To keep bending off a small gearmotor, a pipe crawler needs 20 pieces a year that carry a turning module past the gearbox and into the motor's clamp, under a moment of 0.68 Nm in any direction. Taking the gearbox's face as z = 0 and z toward the module, the gearbox and can reach 6 mm below the axis and back to z = -24, and the clamp, which starts at z = -11.2 or -12.7, has a slot 8.3 mm wide and 8.8 mm deep from the axis for bonding. In front come a spindle with a head 6.1 mm across, lying from z = 0.5 to 1.3, a bush of 5 x 6 x 7 mm, and a stop ring with its flat at z = 10.2 and a 30 degree tooth back to 9.2, which must be stopped after 150 degrees each way; the module's lugs sweep past at z = 3.6, save for a gap 9 mm wide.

The load has to pass beside the gearbox through very little room, so I mill arm, foot and sleeve in one piece from 7075-T6.

The arm is 8 x 2.5 mm and lies 6.15 mm below the axis, just clear of the gearbox. It runs back as far as the can. Bent about its thin side, it bears 680 / 8.3 = 82 MPa, and the thinner foot 680 / 7.7 = 88 MPa. That would break printed nylon but is light work for this alloy. A 3 mm hole through the arm keys the adhesive.

The foot is 2.4 mm thick and stays 1.2 mm clear of the lugs. From it the sleeve, 8 mm across, passes through the 9 mm gap. It leaves 1 mm of wall round the 6 mm seat of the bush.

Behind the bush stands a lip 0.8 mm thick with a 5.2 mm bore, and behind that a 6.4 mm recess for the spindle's head, so the head can't pull through. The sleeve's end carries a 30 degree dog, 1 mm high: (360 - 30 - 30) / 2 = 150 degrees each way.

The model, in build123d:

```python
"""Roll bracket. The gearbox's face lies on z = 0 and the module toward +z; the arm and the stop's dog lie below the axis, toward +x."""

from build123d import *

GEARBOX_W = 12
ROLL_GEARBOX_L = 9  # 298:1
CAN_L = 15
TAB_L = 1.5
MOTOR_PLAY = 0.3  # in its printed pocket
SLEEVE_D, SLEEVE_FOOT_T = 8, 2.4  # the foot lies against the gearbox's face
ARM_AT, ARM_T, ARM_CORNER, ARM_KEY_D = (GEARBOX_W + MOTOR_PLAY) / 2, 2.5, 1, 3  # ARM_AT: below the roll axis; the arm is as wide as the sleeve
ROLL_BUSH_D = 6
ROLL_BUSH_L = 7
HEAD_SEAT_D, HEAD_SEAT_L, LIP_D, LIP_T = 6.4, 1.3, 5.2, 0.8  # the spindle's head lies behind the lip, and the bush before it
SLEEVE_L = HEAD_SEAT_L + LIP_T + ROLL_BUSH_L
STOP_TOOTH, STOP_TOOTH_H = 30, 1  # degrees and height of the ring's tooth and of the sleeve's dog
TAIL_X = 4.7  # back of the clamp's body; this and the three X values below count from the clamp's hinge pin toward the module
TAB_RECESS = 0.5  # the motor's tabs end this far inside the clamp's back
CAN_END_X = TAIL_X + TAB_RECESS + TAB_L
ROLL_FACE_X = CAN_END_X + CAN_L + ROLL_GEARBOX_L
BOND_KEYS_X = (11.5, 15.5)
UP = (Align.CENTER, Align.CENTER, Align.MIN)


def polar(r, angle):
    return Vector(r, 0).rotate(Axis.Z, angle)


def dog_gap(width, pitch=360):
    """Corners of the fan that is cut away between a dog of that many degrees on +x and the next one."""
    return [Vector(), *[polar(0.75 * SLEEVE_D, width / 2 + k * (pitch - width) / 4) for k in range(5)]]


with BuildPart() as bracket:
    Box(ARM_AT + ARM_T, SLEEVE_D, SLEEVE_FOOT_T, align=(Align.MIN, Align.CENTER, Align.MIN))
    with Locations((ARM_AT, 0, 0)):  # the arm reaches as deep into the clamp as the can
        Box(ARM_T, SLEEVE_D, ROLL_GEARBOX_L + CAN_L, align=(Align.MIN, Align.CENTER, Align.MAX))
    fillet(bracket.edges().filter_by(Axis.Z).group_by(Axis.X)[-1], ARM_CORNER)
    Cylinder(SLEEVE_D / 2, SLEEVE_L + STOP_TOOTH_H, align=UP)
    with Locations((0, 0, SLEEVE_L + STOP_TOOTH_H)):  # seat of the bush
        CounterBoreHole(LIP_D / 2, ROLL_BUSH_D / 2, ROLL_BUSH_L + STOP_TOOTH_H)
    Cylinder(HEAD_SEAT_D / 2, HEAD_SEAT_L, align=UP, mode=Mode.SUBTRACT)
    with BuildSketch(Plane.XY.offset(SLEEVE_L)):
        Polygon(*dog_gap(STOP_TOOTH), align=None)
    extrude(amount=STOP_TOOTH_H, mode=Mode.SUBTRACT)
    with Locations(Pos(ARM_AT + ARM_T, 0, BOND_KEYS_X[0] - ROLL_FACE_X) * Rot(0, 90, 0)):  # key for the epoxy
        Hole(ARM_KEY_D / 2, ARM_T)

result = bracket.part
```
